- Holds the shoulder joint of a robot arm on its turning base plate.
- Datum: the joint's axis, which is level, and the middle of its bearing pair. Plus points to the arm, minus to the motor.
- Bearings: two of 60 × 78 × 10 mm side by side, −10 to +10 mm.
- Arm side: a 102 mm retaining ring sits on this part at +10 mm, with six M4 screws on a 90 mm circle.
- Reducer: a fixed ring, 110 mm outside, rests on this part at −37.8 mm and extends to −51.8 mm; twelve M5 screws on a 100 mm circle. The drive's end cover centres on the last 3 mm of the ring.
- A flexing cup, 80.7 mm outside, turns between −14 mm and the ring.
- Base plate: 74.5 mm below the axis, with four M6 holes 30 mm to each side, at −4 and −42 mm.
- Torque 350 N m peak, both ways; 240 N of arm and load.
- Rain.
- 30 a year.

Reducer and bearings must share one axis, so one block holds both and is bored from its two ends. At 30 a year it is milled from 6061-T6; a casting would need the same boring.

From the arm side a 78 mm seat, 20 mm deep, takes the bearings against a lip with a 73 mm hole. From the motor side a 110 mm seat takes the reducer's ring. It ends at −48.6 mm, 0.2 mm short of the end cover's rim, so that the M5 screws clamp the ring and not the two rims. Left open, this gap would let rain in round the ring. A bead of neutral-cure silicone, laid on this part's rim just before the cover goes on, fills it; it is cleaned off and laid anew whenever the cover has been off. The bore between is 88 mm, 3.6 mm clear of the flexing cup all round.

The outside follows the bores: 60 mm radius over the ring as far as −22 mm, past the ends of its M5 threads, then 51 mm over the bearings. At peak torque those twelve screws carry 350 / 0.05 / 12 = 583 N each.

The sides run down to a foot 76 mm wide. Tilting over its edge, the far pair of M6 screws holds 350 / 0.068 / 2 = 2.6 kN each. The foot is pocketed from below to save mass.

The part in CadQuery (millimetres):

```python
"""Shoulder housing. Z runs along the joint's level axis toward the arm, and y points up."""

from math import acos, atan2, cos, hypot, radians, sin
import cadquery as cq

PITCH = {3: 0.5, 4: 0.7, 5: 0.8, 6: 1.0, 8: 1.25}
LEAD_IN = 0.5


def ring(diameter, count, start=0):
    """Points on a bolt circle."""
    turns = [radians(start + 360 * k / count) for k in range(count)]
    return [(diameter / 2 * cos(a), diameter / 2 * sin(a)) for a in turns]


HULL_TOP = 150
GASKET = 1
DECK = 5
DECK_Z = HULL_TOP + GASKET + DECK
RAIL_HEIGHT = 9.5
TURRET_SEAT = 47
TURRET_FACE = 21
TURRET_PLATE = 10
FOOT_Z = DECK_Z + RAIL_HEIGHT
TURRET_TOP = FOOT_Z + TURRET_SEAT + TURRET_FACE + TURRET_PLATE
SHOULDER_Z = 318
SHOULDER_RADIUS = 60
SHOULDER_DROP = SHOULDER_Z - TURRET_TOP
CUP_Z = -14
SPLINE_Z = -37.8
INPUT_Z = -51.8
SPLINE_SCREWS = ring(100, 12, 20)
RETAINER_SCREWS = ring(90, 6)
SPLINE_LIP = 3
SHOULDER_FEET = [(z, x) for z in (-42, -4) for x in (-30, 30)]


def profile(radius, start, end):
    """The foot's width, joined by tangents to a round top, extruded along z."""
    angle = acos(radius / hypot(38, SHOULDER_DROP)) - atan2(SHOULDER_DROP, 38)
    x, y = radius * cos(angle), radius * sin(angle)
    return (
        cq.Workplane("XY", origin=(0, 0, start))
        .moveTo(-38, -SHOULDER_DROP)
        .lineTo(38, -SHOULDER_DROP)
        .lineTo(x, y)
        .threePointArc((0, radius), (-x, y))
        .close()
        .extrude(end - start)
    )


def tap(plane, points, m, depth):
    """A blind thread, with the tap drill's run-out below it. The plane's normal points into the part."""
    thread = cq.Workplane(plane).pushPoints(points).circle(m / 2).extrude(depth)
    run_out = cq.Workplane(plane).pushPoints(points).circle((m - PITCH[m]) / 2).extrude(depth + 2 * PITCH[m])
    return thread.union(run_out)


start = INPUT_Z + SPLINE_LIP + 0.2  # short of the end cover's rim, so that the screws clamp the ring; silicone fills the gap

housing = (
    profile(SHOULDER_RADIUS, start, -22)
    .union(profile(51, start, 4))
    .union(cq.Workplane("XY", origin=(0, 0, 4)).circle(102 / 2).extrude(6))
)

# the stepped bore, with a lead-in at each end
bore = (
    cq.Workplane("XZ")
    .polyline([
        (0, start),
        (110 / 2 + LEAD_IN, start),
        (110 / 2, start + LEAD_IN),
        (110 / 2, SPLINE_Z),
        (88 / 2, SPLINE_Z),
        (88 / 2, CUP_Z + 1),
        (73 / 2, CUP_Z + 1),
        (73 / 2, -10),
        (78 / 2, -10),
        (78 / 2, 10 - LEAD_IN),
        (78 / 2 + LEAD_IN, 10),
        (0, 10),
    ])
    .close()
    .revolve(360, (0, 0), (0, 1))
)
housing = housing.cut(bore)

for y, z in ((-58, -44), (-48, -23)):  # the foot is hollow
    pocket = (
        cq.Workplane("XY", origin=(0, -SHOULDER_DROP, z))
        .box(44, y + SHOULDER_DROP, -1 - z, centered=(True, False, False))
        .edges("|Y")
        .fillet(6.5)
    )
    housing = housing.cut(pocket)

spline_face = cq.Plane(origin=(0, 0, SPLINE_Z), xDir=(1, 0, 0), normal=(0, 0, 1))
retainer_face = cq.Plane(origin=(0, 0, 10), xDir=(1, 0, 0), normal=(0, 0, -1))
foot_face = cq.Plane(origin=(0, -SHOULDER_DROP, 0), xDir=(0, 0, 1), normal=(0, 1, 0))

result = (
    housing
    .cut(tap(spline_face, SPLINE_SCREWS, 5, 10))
    .cut(tap(retainer_face, RETAINER_SCREWS, 4, 10))
    .cut(tap(foot_face, SHOULDER_FEET, 6, 11.5))
)
```
